Two of these hold up the tail of a plastic cover above the base plate of a racing quadcopter, where every gram counts.

- Base: a flat plate 3 mm thick with a 2.2 mm hole. An M2 x 7 screw comes up through it, tightened to 0.15 N m.
- Top: the cover's ear rests 19 mm above the plate. Its socket is 3.8 mm in bore and reaches 2.4 mm down round the post. An M2 x 7 screw comes down through 1.8 mm of plastic, tightened to 0.03 N m.
- The upper screw is undone whenever the boards are serviced.
- Worst load: 50 N straight down on one post.
- Outdoor use in damp grass.
- 12,000 pieces a year.

A post of 6061 aluminium weighs about 0.36 g; the same in steel would weigh about 1 g. It is cut from drawn 3.5 mm bar, so the outside needs no turning to size. A fine knurl for grip brings it to 3.6 mm, which still drops into the 3.8 mm socket. Anodising keeps the damp off.

Both ends are alike, so it can't be fitted upside down. The screws enter 4 mm below and 5.2 mm above. Each end is tapped 7 mm deep, so neither screw bottoms before it clamps. The drilled holes end 1.6 mm apart, which keeps the ends separate.

The lower screw pulls with about 0.15 / (0.2 x 0.002) = 375 N. The end face, between its 0.15 mm chamfer and the 2.2 mm mouth of the thread, has 4.2 mm², so it sees 88 MPa. The 50 N load adds 12 MPa. The alloy yields at about 276 MPa.

The model, in build123d:

```python
"""Post. The knurl, 3.6 mm across, is not modelled: the outside is drawn plain at the bar's 3.5 mm."""

from math import radians, tan
from build123d import *

THREAD, PITCH = 2, 0.4
POST_D, POST_L, POST_CHAMFER = 3.5, 19, 0.15
POST_TAP_DEPTH = 7  # full thread for 5.8 or more; the upper screws enter 5.2, or 5.6 at their longest
POST_DRILL_DEPTH = POST_TAP_DEPTH + 3 * PITCH
POST_DRILL_D, POST_MOUTH_D, DRILL_POINT = 1.6, 2.2, 118
STANDING = (Align.CENTER, Align.CENTER, Align.MIN)

point = POST_DRILL_D / 2 / tan(radians(DRILL_POINT / 2))
with BuildPart() as post:
    Cylinder(POST_D / 2, POST_L, align=STANDING)
    chamfer(post.edges().filter_by(GeomType.CIRCLE), POST_CHAMFER)
    # A tapped hole in each end
    with BuildSketch(Plane.XZ):
        Polygon((0, 0), (POST_MOUTH_D / 2, 0), (THREAD / 2, (POST_MOUTH_D - THREAD) / 2), (THREAD / 2, POST_TAP_DEPTH),
                (POST_DRILL_D / 2, POST_TAP_DEPTH), (POST_DRILL_D / 2, POST_DRILL_DEPTH), (0, POST_DRILL_DEPTH + point), align=None)
        mirror(about=Plane.XZ.offset(-POST_L / 2))
    revolve(axis=Axis.Z, mode=Mode.SUBTRACT)

result = post.part
```
